A servo motor's front ball bearing sits in the bore of an aluminium flange, against a lip. This part clamps it there from behind, so that the shaft can't move along its axis. Datum: the bearing's rear face.

- Outer ring: 42 mm outside, its face running in to 35 mm. It stands 0.2 mm out of the flange's boss; standard rings may be up to 0.12 mm narrower and must still be clamped.
- Shields and inner ring, inside 35 mm, must stay free; a 24 mm shaft collar turns in the middle.
- The flange offers four M3 threads on a 50 mm circle, 7 mm deep.
- Behind lies a recess in the stator's potting, 60 mm across, with its floor 5 mm behind the datum. Screw heads must fit too.
- Rearward thrust: 300 N when a coupling is pushed on.
- Quantity: 10,000 a year.

A flat ring does all of this, so it is pierced and blanked from 2 mm S355 and zinc-plated.

Its 37 mm bore covers most of the outer ring's face and stays clear of the shields. The outside is 58 mm: it surrounds the 3.4 mm screw holes with metal and leaves 1 mm to the recess all round.

The plate meets the bearing first: even with the narrowest ring, 0.08 mm of gap is left to the boss before the screws are tightened, so they always press on the ring.

Thrust gives 75 N a screw, at most 6.5 mm from the ring's contact. If only 10 mm of plate width beside each screw works, the thrust bends it with 75 x 6.5 / (10 x 2² / 6) = 73 MPa. Tightening the screws bends it too, so their torque has to be set by test. With low button heads of 1.65 mm the stack is 3.65 mm high and clears the recess's floor by 1.35 mm.

The model, in FreeCAD:

```python
"""Bearing retainer. Clamps the front bearing's outer ring against the flange's lip."""

from math import cos, radians, sin
import FreeCAD as App
import Part
from FreeCAD import Vector

RETAINER_D, RETAINER_BORE, RETAINER_T, RETAINER_SCREW_R, RETAINER_SCREWS = 58, 37, 2, 25, 4
CLEAR_M3 = 3.4


def polar(r, angle):
    """The point at that radius, turned anticlockwise from +Y."""
    return -r * sin(radians(angle)), r * cos(radians(angle))


RETAINER_HOLES = [polar(RETAINER_SCREW_R, 360 / RETAINER_SCREWS * k) for k in range(RETAINER_SCREWS)]

plate = Part.makeCylinder(RETAINER_D / 2, RETAINER_T)
plate = plate.cut(Part.makeCylinder(RETAINER_BORE / 2, RETAINER_T + 2, Vector(0, 0, -1)))
for x, y in RETAINER_HOLES:
    plate = plate.cut(Part.makeCylinder(CLEAR_M3 / 2, RETAINER_T + 2, Vector(x, y, -1)))

result = plate
Part.show(result)
```
